A small lead screw in a surgical handpiece runs in a ball bearing at each end. One block design is wanted for both ends, turned end for end.

Datums are the screw's axis and the outer end wall of a pocket in the aluminium housing. The pocket's floor lies 1.2 mm beyond a plane through the axis. It reaches 7.7 mm to one side, at the screw's other end to the opposite side, is 6 mm long from the wall and has corners of 0.8 mm radius. Two M1.6 threads in its floor stand 6.1 mm from the axis, at 1.4 and 4.6 mm from the wall. Elsewhere there is room within 4.8 mm of the axis on the floor's side of that plane and 4.55 mm on the other, where the screw heads also have 1.9 mm of height.

The bearing is 3 × 7 × 3 mm, with an inner ring 4.3 mm across, and is pushed toward the wall with up to 70 N. A 0.2 mm shim, 5.8 mm inside, goes behind one of them. The sliding nut, 8.6 mm across, stops against the block 7 mm from the wall.

Steam and wash water reach everything. 800 a year.

The thrust should reach the housing without relying on two tiny screws. A 1.2 mm tab fills the pocket, and its end bears on the pocket's wall, so the screws take no direct thrust. They do more than hold the tab down, though. The wall begins 4.7 mm beside the axis, so 70 N swings the block with 0.33 N m; the screws stand 1.5 and 4 mm from the point it swings about, which puts 60 N across each. Their 1.8 mm holes are loose, so friction must hold this: 400 N of preload in each screw gives 60 N on each of the tab's two faces, at a friction of 0.15. Both screws must therefore be tightened to about 0.13 N m. Turning the block end for end brings its tab to the other side of the axis, where the other pocket lies, so it fits either end.

The body is 8.6 mm across and 7 mm long. Its inner rim meets the nut squarely and forms the travel stop. The bearing slides by hand into a 7.01 mm seat, against a 1 mm wall. A 5.6 mm hole through the wall clears the turning inner ring, so only the outer ring is loaded: 70 N round a 7 mm circle shears the wall by 3 MPa.

The tab makes this a milled piece, in 303. Its seat is bored on the lathe to run true. A fillet relieves the tab's root, and its rounded corners clear the pocket's.

The model, in OpenSCAD:

```openscad
// Bearing block.

$fn = 96;

LEAD_IN = 0.3;
BLOCK_D = 8.6;
BLOCK_LENGTH = 7;
BLOCK_WALL = 1;
BLOCK_HOLE = 5.6;
TAB_THICK = 1.2;
TAB_LENGTH = 6;
TAB_REACH = 7.7;
TAB_ROOT = 0.8;
TAB_CORNER = 0.9;
TAB_SCREW_Z = 6.1;
TAB_SCREW_PITCH = 3.2;
BEARING_D = 7;
BLOCK_BORE = BEARING_D + 0.01;  // the outer rings slide in by hand
M1_6 = [1.6, 0.35, 1.8, 3.3];
eps = 0.01;

module tab() {
    rotate([90, 0, 90])
        linear_extrude(TAB_THICK)
            difference() {
                hull() {
                    translate([TAB_CORNER - TAB_REACH, 0])
                        square([TAB_REACH - TAB_CORNER, TAB_LENGTH]);
                    for (z = [TAB_CORNER, TAB_LENGTH - TAB_CORNER])
                        translate([TAB_CORNER - TAB_REACH, z])
                            circle(TAB_CORNER);
                }
                for (side = [-1, 1])
                    translate([-TAB_SCREW_Z, TAB_LENGTH / 2 + side * TAB_SCREW_PITCH / 2])
                        circle(M1_6[2] / 2);
            }
}

// Fillet between the tab's +x face and the round block
module tab_root() {
    x = TAB_THICK + TAB_ROOT;
    y = -sqrt(pow(BLOCK_D / 2 + TAB_ROOT, 2) - x * x);
    linear_extrude(TAB_LENGTH)
        difference() {
            polygon([[0, 0], [TAB_THICK, y], [x, y]]);
            translate([x, y])
                circle(TAB_ROOT);
        }
}

module bore() {
    rotate_extrude()
        polygon([
            [0, -eps],
            [BLOCK_HOLE / 2, -eps],
            [BLOCK_HOLE / 2, BLOCK_WALL],
            [BLOCK_BORE / 2, BLOCK_WALL],
            [BLOCK_BORE / 2, BLOCK_LENGTH - LEAD_IN],
            [BLOCK_BORE / 2 + LEAD_IN, BLOCK_LENGTH],
            [BLOCK_BORE / 2 + LEAD_IN, BLOCK_LENGTH + eps],
            [0, BLOCK_LENGTH + eps]
        ]);
}

difference() {
    union() {
        cylinder(d = BLOCK_D, h = BLOCK_LENGTH);
        tab();
        tab_root();
    }
    bore();
}
```
